- Close the open front of a robot's hollow mast. Heights start at the mast's foot.
- Mast: a 1.5 mm steel channel, 165 mm wide outside and 45 mm deep. Its front edges rise straight for 595 mm. They then slope forward at 33 degrees above the horizontal, to a control head at 641 mm.
- Depth camera: 90 x 25 mm, with ears 114 mm across. It looks squarely out of the slope, 46 mm along it from the bend. It can only be put in from the front.
- Camera pane: 134 x 41 mm, taped on outside.
- Antenna: snaps into a 14 mm hole in sheet metal. It must look forward, clear of the camera.
- Load: a push of 150 N on the head, 841 mm up.
- Indoors, painted with the mast.
- 300 a year.

This cover also makes the mast a closed box, so I weld it in along both sides. It is 1.5 mm DC01, like the channel, and 162 mm wide to fit between the side walls. One bend follows the slope.

The head's push gives 150 × 841 = 126,000 N mm at the foot. Front and back lie 43.5 mm apart, so the front carries 2,900 N. On 162 × 1.5 mm that is 12 MPa.

The camera's way in sets the window. At 118 x 29 mm it passes the 114 mm ears and the 25 mm body with 2 mm on each side. The pane then laps it by 8 mm at the ends and 6 mm along the edges, enough for tape.

The antenna's hole is 551 mm up and 60 mm to one side, on the straight part below the bend.

CAD program (FreeCAD, mm):

```python
"""Mast front."""

import FreeCAD as App
import Part
from FreeCAD import Vector
from math import cos, radians, sin, tan

DECK_Z = 250
SKIN = 1.5
ANTENNA_HOLE = 14
FRONT_ANTENNA = (60, 805)
MAST_W = 165
FOOT_T = 4
MAST_Z0 = DECK_Z + FOOT_T
FLARE_Z, FLARE_ANGLE = 849, 33
WINDOW_AT = 46
WINDOW = (118, 29)
WINDOW_R = 4
HEAD_Z = 895

FLARE_L = (HEAD_Z - FLARE_Z) / sin(radians(FLARE_ANGLE))
FLARE_WAY = Vector(cos(radians(FLARE_ANGLE)), 0, sin(radians(FLARE_ANGLE)))
FLARE_NORMAL = Vector(FLARE_WAY.z, 0, -FLARE_WAY.x)
KNEE = FLARE_Z - MAST_Z0
FLARE_STRIP = FLARE_L - 3
FLARE = App.Placement(
    Vector(0, 0, KNEE) + FLARE_WAY * WINDOW_AT,
    App.Rotation(Vector(0, 1, 0), FLARE_WAY, FLARE_NORMAL, "ZXY"),
)

# The section of the folded sheet: the inner radius equals the thickness
half_width = MAST_W / 2 - SKIN
side = Vector(0, -half_width, 0)
bend = radians(90 - FLARE_ANGLE)
bend_centre = side + Vector(SKIN, 0, KNEE - SKIN * tan(bend / 2))


def on_bend(radius, angle):
    return bend_centre + Vector(-cos(angle), 0, sin(angle)) * radius


inner = [on_bend(SKIN, a) for a in (0, bend / 2, bend)]
outer = [on_bend(2 * SKIN, a) for a in (0, bend / 2, bend)]
foot_inner = side
foot_outer = side + Vector(-SKIN, 0, 0)
tip_inner = side + Vector(0, 0, KNEE) + FLARE_WAY * FLARE_STRIP
tip_outer = tip_inner - FLARE_NORMAL * SKIN

section = Part.Wire([
    Part.LineSegment(foot_inner, inner[0]).toShape(),
    Part.Arc(*inner).toShape(),
    Part.LineSegment(inner[2], tip_inner).toShape(),
    Part.LineSegment(tip_inner, tip_outer).toShape(),
    Part.LineSegment(tip_outer, outer[2]).toShape(),
    Part.Arc(*outer[::-1]).toShape(),
    Part.LineSegment(outer[0], foot_outer).toShape(),
    Part.LineSegment(foot_outer, foot_inner).toShape(),
])
front = Part.Face(section).extrude(Vector(0, 2 * half_width, 0))

window = Part.makeBox(WINDOW[0], WINDOW[1], 3 * SKIN, Vector(-WINDOW[0] / 2, -WINDOW[1] / 2, -2 * SKIN))
window = window.makeFillet(WINDOW_R, [e for e in window.Edges if e.BoundBox.ZLength > SKIN])
front = front.cut(window.transformed(FLARE.toMatrix()))

antenna_hole = Part.makeCylinder(
    ANTENNA_HOLE / 2,
    3 * SKIN,
    Vector(-2 * SKIN, FRONT_ANTENNA[0], FRONT_ANTENNA[1] - MAST_Z0),
    Vector(1, 0, 0),
)
front = front.cut(antenna_hole)

result = front
Part.show(result)
```
